A fan module slides into the back of a rack shelf and has to find its electrical socket unseen. Your part guides it and holds that socket. Take the fan's centre plane, the chassis' rear face and its underside as datum, in mm.

The module's two arms are 64.8 apart over their outsides, with lower edges 11 up and upper edges 22.8 up. The left one reaches 47 in, the right one 51. The socket snaps into a 6.6 square hole in 1.2 sheet; its axis is 22 to the right and 17.5 up, and the sheet's rear face belongs 62 in. Plugging pushes it inward with up to 20 N. The connector's own funnel catches 0.8 of offset.

Available fixings: the rear frame, inner face 1.2 in, holes 22 either side and 5.3 up; the floor, top 1.2 up, holes 22 and 2 to the left, 80 in. Each shelf has two, so 4,000 a year.

The connector's funnel catches 0.8 mm, so the guide may leave the module no more than that sideways. The bay is a tray of 1.21 mm galvanised sheet with side walls 66.2 mm apart inside, which is 0.7 mm clear of each arm. Its top face is 10.9 mm up, 0.1 mm under the arms.

Everything is folded from one punched blank. At the rear the sheet turns down and has two tapped M3 collars for the frame's screws. Further in, a leg steps down to the floor and ends in a foot with two rivet holes. Beside the leg, a tab 16 mm wide turns up at 62 mm and has the square hole for the socket.

The plug's 20 N acts 7.2 mm above the tab's bend: 20 x 7.2 / (16 x 1.21² / 6) = 37 MPa. The tab needs no rib.

The model, in CadQuery:

```python
"""Fan bay."""

import cadquery as cq

T, R = 1.21, 1  # 18 gauge, inside bend radius
H = T / 2
CLEAR_M3 = 3.4
COLLAR_H = 1.2
LOW_SCREW_Z = 5.3
CARRIER_Z = 11
CARRIER_ARM = 32.4
PLUG_X, PLUG_Z, PLUG_Y, PLUG_CUT, SOCKET_Y = 22, 17.5, 50, 6.6, 62

BAY_SCREWS = [(-22, LOW_SCREW_Z), (22, LOW_SCREW_Z)]
BAY_RIVETS = [(-22, 80), (-2, 80)]


def bend(sheet, inner, outer):
    """Round a fold, given the middles of its inner and outer edges."""
    return (
        sheet.edges(cq.selectors.NearestToPointSelector(inner)).fillet(R)
        .edges(cq.selectors.NearestToPointSelector(outer)).fillet(R + T)
    )


z, side, leg = CARRIER_Z - 0.1 - H, CARRIER_ARM + 0.7 + H, 72
low, high = z - H, z + H  # faces of the deck

# Rear wall and deck
wall = (
    cq.Workplane("YZ", origin=(-30, 0, 0))
    .polyline([
        (T, T + 0.3), (T, high), (SOCKET_Y - 2, high),
        (SOCKET_Y - 2, low), (2 * T, low), (2 * T, T + 0.3),
    ])
    .close()
    .extrude(60)
)
wall = bend(wall, (0, 2 * T, low), (0, T, high))

# Deck with a raised side at each end
sides = (
    cq.Workplane("XZ", origin=(0, PLUG_Y, 0))
    .polyline([
        (side + H, 20), (side + H, low), (-side - H, low), (-side - H, 20),
        (-side + H, 20), (-side + H, high), (side - H, high), (side - H, 20),
    ])
    .close()
    .extrude(PLUG_Y - 8)
)
middle = (PLUG_Y + 8) / 2
for s in (-1, 1):
    sides = bend(sides, (s * (side - H), middle, high), (s * (side + H), middle, low))

# Leg down to the floor, with its riveted foot
foot = (
    cq.Workplane("YZ", origin=(-30, 0, 0))
    .polyline([
        (PLUG_Y, high), (leg + H, high), (leg + H, 2 * T), (leg + 14, 2 * T),
        (leg + 14, T), (leg - H, T), (leg - H, low), (PLUG_Y, low),
    ])
    .close()
    .extrude(36)
)
foot = bend(foot, (-12, leg - H, low), (-12, leg + H, high))
foot = bend(foot, (-12, leg + H, 2 * T), (-12, leg - H, T))

# Upright tab for the socket
tab = (
    cq.Workplane("YZ", origin=(PLUG_X - 8, 0, 0))
    .polyline([
        (PLUG_Y, low), (SOCKET_Y + T, low), (SOCKET_Y + T, 25),
        (SOCKET_Y, 25), (SOCKET_Y, high), (PLUG_Y, high),
    ])
    .close()
    .extrude(16)
)
tab = bend(tab, (PLUG_X, SOCKET_Y, high), (PLUG_X, SOCKET_Y + T, low))
tab = tab.cut(
    cq.Workplane("XY", origin=(PLUG_X, SOCKET_Y + H, PLUG_Z)).box(PLUG_CUT, 2 * T, PLUG_CUT)
)

# Threaded collars inside the rear wall
collars = (
    cq.Workplane("XZ", origin=(0, 2 * T, 0))
    .pushPoints(BAY_SCREWS)
    .circle((3 + T) / 2)
    .extrude(-COLLAR_H)
)
threads = cq.Workplane("XZ").pushPoints(BAY_SCREWS).circle(3 / 2).extrude(-5)
rivets = cq.Workplane("XY").pushPoints(BAY_RIVETS).circle(CLEAR_M3 / 2).extrude(2 * T + 1)

result = (
    wall.union(sides)
    .union(foot)
    .union(tab)
    .union(collars)
    .cut(threads)
    .cut(rivets)
)
```
